- Carries the fixed end and lower run of a drag chain beside a stone saw's rail, with the mains box and water inlet.
- Datum: middle of the tray's underside; x runs rearward along the rail, y toward the rail.
- Two brackets hold it at x = −1050 and 900, each with M6 threads at y = −25 and 45.
- The chain is 130 wide and centred. Its end is held by two M5 screws at x = −472.5, y = ±40, and its lower run reaches x = 1025. It is 114 wide inside, and its links are 75 long, counted from x = −450, each with a cross bar 24 wide at its middle, close to the floor.
- Terminal box: M5 screws at x = −890 and −710, y = 25.
- G1 bulkhead fitting at x = −620, y = −40; M8 earth stud at x = −940, y = 60.
- Moving parts pass overhead, so nothing may stand above 110.
- Load about 25 kg, spread. Wet hall. 60 a year.

The chain needs a smooth floor and side walls, and the tray must span 1950 between its brackets. A standard steel channel, laid open side up, does both with two saw cuts and one drilling jig.

I choose 200 × 100 × 5 in S235. Inside it is 190 wide, which leaves 30 on each side of the chain for cables. Its rim, at 100, stays under the moving parts. With its own 34 kg and the 25 kg load it sags less than 0.2 mm, so no middle bracket is needed.

The 5 mm floor also gives an M5 thread six turns, so chain and terminal box need no nuts underneath. The length of 2200 carries the chain's whole lower run, with 75 to spare at the rear. The bulkhead fitting gets a 34 mm hole, and the bracket screws and earth stud get clearance holes. The chain runs over the rear bracket's two screws, so these have button heads, 3.3 high and 10.5 across. They lie at a joint between links, 1350 from the chain's end, and clear the cross bars by 20 and the side plates by 6.

The part in FreeCAD (millimetres):

```python
"""Rail tray."""

import FreeCAD as App
import Part
from FreeCAD import Vector

RAIL_X = 2600
RAIL_W = 200
SUPPLY_BOX = (160, 90, 85)
BOX_EAR = 10
INLET_THREAD = 33.25
CHAIN_TAB = 45
CHAIN_BOLTS = 80
TRAY_W, TRAY_H, TRAY_WALL = 200, 100, 5
TRAY_BOLTS = (105, 175)
RAIL_TRAY_X, RAIL_TRAY_Y, RAIL_TRAY_L, RAIL_CHAIN_Y = 2850, 1850, 2200, 1400
RAIL_BRACKET_Y, SUPPLY_Y, INLET_Y = (-1050, 900), 1050, 1230
TRAY_EARTH = (-940, 60)
CLEAR = {6: 6.6, 8: 9}


def row(count, pitch, middle=0):
    return [middle + (k - (count - 1) / 2) * pitch for k in range(count)]


RAIL_CHAIN_SCREWS = [(RAIL_CHAIN_Y - CHAIN_TAB / 2 - RAIL_TRAY_Y, y) for y in row(2, CHAIN_BOLTS)]
SUPPLY_SCREWS = [(y, 25) for y in row(2, SUPPLY_BOX[0] + 2 * BOX_EAR, SUPPLY_Y - RAIL_TRAY_Y)]
RAIL_TRAY_SCREWS = [(x, RAIL_TRAY_X - RAIL_X - RAIL_W / 2 - y) for x in RAIL_BRACKET_Y for y in TRAY_BOLTS]
INLET_AT = (INLET_Y - RAIL_TRAY_Y, -40)
# Diameter and places of the holes through the floor
RAIL_TRAY_HOLES = [(CLEAR[6], RAIL_TRAY_SCREWS),
                   (5, RAIL_CHAIN_SCREWS + SUPPLY_SCREWS),
                   (CLEAR[8], [TRAY_EARTH]),
                   (INLET_THREAD + 0.75, [INLET_AT])]
length = RAIL_TRAY_L
holes = RAIL_TRAY_HOLES

tray = Part.makeBox(length, TRAY_W, TRAY_H, Vector(-length / 2, -TRAY_W / 2, 0))
inside = Part.makeBox(length + 2, TRAY_W - 2 * TRAY_WALL, TRAY_H,
                      Vector(-length / 2 - 1, -TRAY_W / 2 + TRAY_WALL, TRAY_WALL))
drills = [Part.makeCylinder(d / 2, TRAY_WALL + 2, Vector(x, y, -1)) for d, points in holes for x, y in points]
tray = tray.cut([inside] + drills)

result = tray
Part.show(result)
```
